It holds the left drive wheel's swinging arm in a robot vacuum; 60,000 a year. Datum: floor under the robot's centre; x rearward, y to the left, z up.

- Arm: swings about x = -37, z = 27, from rest to 26.5° down. It fills y = 131 to 145.2 and enters from below. Inboard journal: 27.2 across at y = 109.5. Outboard: a 4 mm pin.
- Tyre: 64 across, y = 112 to 130, axle at x = 11, z = 32. At rest the arm's top there is at z = 49.2 and must stop, under up to 25 N.
- Arm's lever: at full drop its rear face is at x = -33, z = 53, and must stop.
- Spring: pulls 9.7 N forward at x = 27, y = 140.1, z = 57.1.
- Chassis bosses: (23, 103.5), (40, 103.5), (15, 152.5), tops z = 19.5.
- Chassis floor: z = 12.5; within 30 mm of (-91, 99) it rises to z = 16 over a side brush, and toward the outer rear it slopes up to z = 13.3 at (33, 147). In front the chassis' rim carries the housing too: inner radius 154 about (5, 0), top z = 19.5.
- Bottom cover: its saddle holds the inboard journal from below; fixed at (-68, 112), (-55.8, 135.5), (-10, 106.5), z = 16.
- A mudguard begins at z = 53.3 over the tyre.
- A switch must sense the dropped lever.

So many bearings, stops and fixings in one place call for a single moulding. ABS is stiff and cheap enough, since the loads are small.

It is a box with 2 mm walls, open below, with its roof at 51 to 53. The inner wall has an arch 27.4 mm wide for the journal. The arch is open downward, so the arm goes in from below, and the pin then enters a boss outside.

The tyre rises through one slot of the roof and the lever through another, whose rear end stops the drop. A rib under the roof reaches down to 49.2, straight above the axle, and takes what the spring leaves of the wheel's load.

The spring hooks round a 4.2 mm post. Its pull acts 4.1 mm above the roof, which gives 40 N mm and about 6 MPa at the foot, low enough for a lasting load. Two pegs on the roof locate the switch. Three ears, 2 mm thick, lie on the chassis bosses.

The part in CadQuery (millimetres):

```python
"""Left wheel housing, drawn as the right one and then mirrored. Here y points to the robot's right, so the part lies at negative y."""

import math
import cadquery as cq

DRAFT = 1
CORE_DRAFT = 0.6
WALL = 2.5
THIN = 2
BIG_HOLE = 3.2
BOSS = 4.8
PILOT = 1.7
PEG = 1.9
SEAT_OVER = 0.02
BELLY = 10
FLOOR = BELLY + WALL
FRONT_X = 5
FRONT_R = 156.5
FLANGE_TOP = 19.5
LEVER_FREE = 7.8
LEVER_TIP = 5.1
SWITCH_PINS = 6.5
ARM_GEARS = [(0.5, 10, 44), (0.6, 12, 44), (0.6, 12, 48)]
PIVOT_X = -37
PIVOT_Z = 27
ARM_Y = 131
TYRE_D = 64
DROP_ANGLE = 26.5
ARM_L = sum(m * (a + b) / 2 for m, a, b in ARM_GEARS)
TILT = math.degrees(math.asin((TYRE_D / 2 - PIVOT_Z) / ARM_L))
AXLE_X = PIVOT_X + ARM_L * math.cos(math.radians(TILT))
HEEL_R = 17.2
ARM_WALL = 1.8
ARM_DEPTH = 11.4
JOURNAL_D = 27.2
ARM_W = ARM_DEPTH + ARM_WALL
PIVOT_PIN = 4
LUG = (-7, 31)
LUG_W = 3.4
SPRING_Z = 9.1
SPRING_D = 5.8
SPRING_POST_X = 27
SPRING_POST_D = 4.2
HOUSING_X0, HOUSING_X1, HOUSING_STEP_X, HOUSING_Y0, HOUSING_STEP_Y, HOUSING_Y1, ROOF_Z = -53, 44.5, 32, 110.5, 131.5, 145.5, 51
TYRE_SLOT = (-16, 38.5, HOUSING_Y0 + 0.9, ARM_Y - 0.3)  # where the tyre rises through the housing's roof
HOUSING_EARS = [(23, 103.5), (40, 103.5), (15, 152.5)]
COVER_SCREWS, COVER_SEAT = [(-68, 112), (-55.8, 135.5), (-10, 106.5)], 16
FAR = 200


def tan(degrees):
    return math.tan(math.radians(degrees))


def polar(r, degrees, at=(0, 0)):
    return at[0] + r * math.cos(math.radians(degrees)), at[1] + r * math.sin(math.radians(degrees))


def rect(x0, x1, y0, y1):
    return cq.Sketch().push([((x0 + x1) / 2, (y0 + y1) / 2)]).rect(x1 - x0, y1 - y0)


def discs(d, *points):
    return cq.Sketch().push(list(points)).circle(d / 2)


def link(a, ra, b, rb):
    """Two circles and the tangents between them."""
    way = math.degrees(math.atan2(b[1] - a[1], b[0] - a[0]))
    turn = math.degrees(math.acos((ra - rb) / math.dist(a, b)))
    a1, a2, b1, b2 = polar(ra, way + turn, a), polar(ra, way - turn, a), polar(rb, way + turn, b), polar(rb, way - turn, b)
    return (
        cq.Sketch()
        .arc(a1, polar(-ra, way, a), a2)
        .segment(a2, b2)
        .arc(b2, polar(rb, way, b), b1)
        .segment(b1, a1)
        .assemble()
    )


def prism(outline, z0, z1, draft=DRAFT):
    """The outline, extruded from height z0 to z1; it narrows on the way."""
    body = cq.Workplane("XY", origin=(0, 0, z0)).placeSketch(outline).extrude(abs(z1 - z0), taper=draft)
    return body if z1 > z0 else body.mirror("XY", (0, 0, z0))


def parted(outline, z0, parting, z1):
    """A body that is widest at its parting line."""
    return prism(outline, parting, z0).union(prism(outline, parting, z1))


def pilots(d, points, mouth, floor):
    """Cored holes for thread-forming screws; their draft leaves d as the mean."""
    return prism(discs(d + 0.08, *points), mouth, floor, CORE_DRAFT)


def arch(r, spread, foot, y0, y1):
    """A round top about the pivot on legs that spread down to height foot, from y0 to y1."""
    return (
        cq.Workplane("XZ", origin=(PIVOT_X, y0, PIVOT_Z))
        .moveTo(r, 0)
        .threePointArc((0, r), (-r, 0))
        .lineTo(-r - spread, foot - PIVOT_Z)
        .lineTo(r + spread, foot - PIVOT_Z)
        .close()
        .extrude(y0 - y1)
    )


def wheel_bay(grow):
    """Plan of the room for the right wheel and its arm."""
    x0, x1, step_x = HOUSING_X0 - grow, HOUSING_X1 + grow, HOUSING_STEP_X + grow
    y0, y1, step_y = HOUSING_Y0 - grow, HOUSING_Y1 + grow, HOUSING_STEP_Y + grow
    return (
        cq.Sketch()
        .polygon([(x0, y0), (x1, y0), (x1, step_y), (step_x, step_y), (step_x, y1), (x0, y1), (x0, y0)])
        .vertices("<X or >X or >Y")
        .fillet(1 + grow)
    )


def on_arm(point, drop=0):
    """x and z in the robot of a point on the arm."""
    angle = math.radians(TILT - drop)
    x, y = point
    return PIVOT_X + x * math.cos(angle) - y * math.sin(angle), PIVOT_Z + x * math.sin(angle) + y * math.cos(angle)


SPRING_Y, SPRING_HEIGHT = ARM_Y + SPRING_Z, on_arm(LUG)[1]
DROP_SWITCH = (on_arm(LUG, DROP_ANGLE)[0] + BOSS / 2 + 0.5 + LEVER_FREE - 1.7, ARM_Y + 2.5 - LEVER_TIP, ROOF_Z + THIN + 1.5)


def make_right_wheel_housing():
    roof, parting, post_top = ROOF_Z + THIN, FLANGE_TOP, SPRING_HEIGHT + SPRING_D / 2 + 0.2
    front, side, rear = COVER_SCREWS
    lug_x, lug_z = on_arm((LUG[0] + LUG_W / 2, LUG[1] - 5), DROP_ANGLE)
    stop_x = lug_x + (roof - lug_z) * tan(DROP_ANGLE - TILT)
    x, y, z = DROP_SWITCH
    pegs = [(x, y + way * SWITCH_PINS / 2) for way in (-1, 1)]
    rim = FRONT_R - WALL - 0.4

    pivot_boss = arch(4, 0.2, parting, HOUSING_Y1, FAR).intersect(
        prism(rect(-FAR, 0, 0, HOUSING_Y1 + 3.5), parting, roof)
    )

    housing = parted(wheel_bay(THIN), FLOOR + 0.05, parting, roof)
    housing = housing.union(parted(discs(BOSS + 0.4, *COVER_SCREWS), COVER_SEAT, parting, parting + 4.8))
    tabs = [link(front, 2, (HOUSING_X0 - 1, front[1] + 2), 3), link(side, 2, (HOUSING_X0 - 1, side[1]), 2.5)]
    ears = [link(at, 3.4, (at[0], min(max(at[1], HOUSING_Y0), HOUSING_Y1)), 3.5) for at in HOUSING_EARS]
    for outline in tabs + ears:
        housing = housing.union(prism(outline, parting, parting + THIN, 0))
    housing = housing.union(pivot_boss)

    # it stands on the chassis' rim here
    chassis_rim = (
        cq.Workplane("XZ", origin=(FRONT_X, 0, 0))
        .polyline([(rim - 0.2, BELLY), (FAR, BELLY), (FAR, parting), (rim, parting)])
        .close()
        .revolve(360, (0, 0, 0), (0, 1, 0))
    )
    housing = (
        housing.cut(chassis_rim)
        .cut(prism(rect(HOUSING_X0 + 1, PIVOT_X - 2, HOUSING_Y1 - 2, FAR), BELLY, parting))
        .cut(prism(rect(0, FAR, HOUSING_Y1 - 7, FAR), BELLY, FLOOR + 1.4, 0))
        # room for the cover's bosses
        .cut(prism(link(side, 3.95, (HOUSING_X0 + 2, side[1]), 3.95), BELLY, COVER_SEAT))
        .cut(prism(link(rear, 3.95, (rear[0], HOUSING_Y0 + 2), 3.95), BELLY, COVER_SEAT))
        .cut(prism(wheel_bay(0.13), FLOOR, ROOF_Z))
    )

    # the robot's weight rests on the arm here
    arm_rest = rect(AXLE_X - THIN / 2, AXLE_X + THIN / 2, ARM_Y, ARM_Y + ARM_W + 1)
    housing = (
        housing.union(prism(arm_rest, TYRE_D / 2 + HEEL_R, ROOF_Z, 0))
        .union(prism(discs(SPRING_POST_D, (SPRING_POST_X, SPRING_Y)), roof, post_top))
        .union(prism(cq.Sketch().push([(px - 1.5, py) for px, py in pegs]).rect(6, 2.4), roof, z, 0))
        .union(prism(discs(PEG, *pegs), z, z + 3, 0))
    )

    # for the tyre and the arm's lever
    housing = housing.cut(prism(rect(*TYRE_SLOT), ROOF_Z, roof, 0).edges("|Z").fillet(1))
    housing = housing.cut(prism(rect(HOUSING_X0 + 1, stop_x, ARM_Y - 0.5, HOUSING_Y1 - 0.55), ROOF_Z, roof, 0))

    journal_notch = arch(JOURNAL_D / 2 + 0.12, 0.4, BELLY, HOUSING_Y0 - 4, HOUSING_Y0 + 2)
    pivot_bore = (
        cq.Workplane("XZ", origin=(PIVOT_X, HOUSING_Y1 - 1, PIVOT_Z))
        .circle((PIVOT_PIN + SEAT_OVER) / 2)
        .extrude(-FAR)
    )
    return (
        housing.cut(journal_notch)
        .cut(pivot_bore)
        .cut(prism(discs(BIG_HOLE, *HOUSING_EARS), parting, parting + THIN, 0))
        .cut(pilots(PILOT, COVER_SCREWS, COVER_SEAT, parting + 3.6))
        .cut(pilots(PILOT, [(SPRING_POST_X, SPRING_Y)], post_top, ROOF_Z + 1))
    )


result = make_right_wheel_housing().mirror("XZ")
```
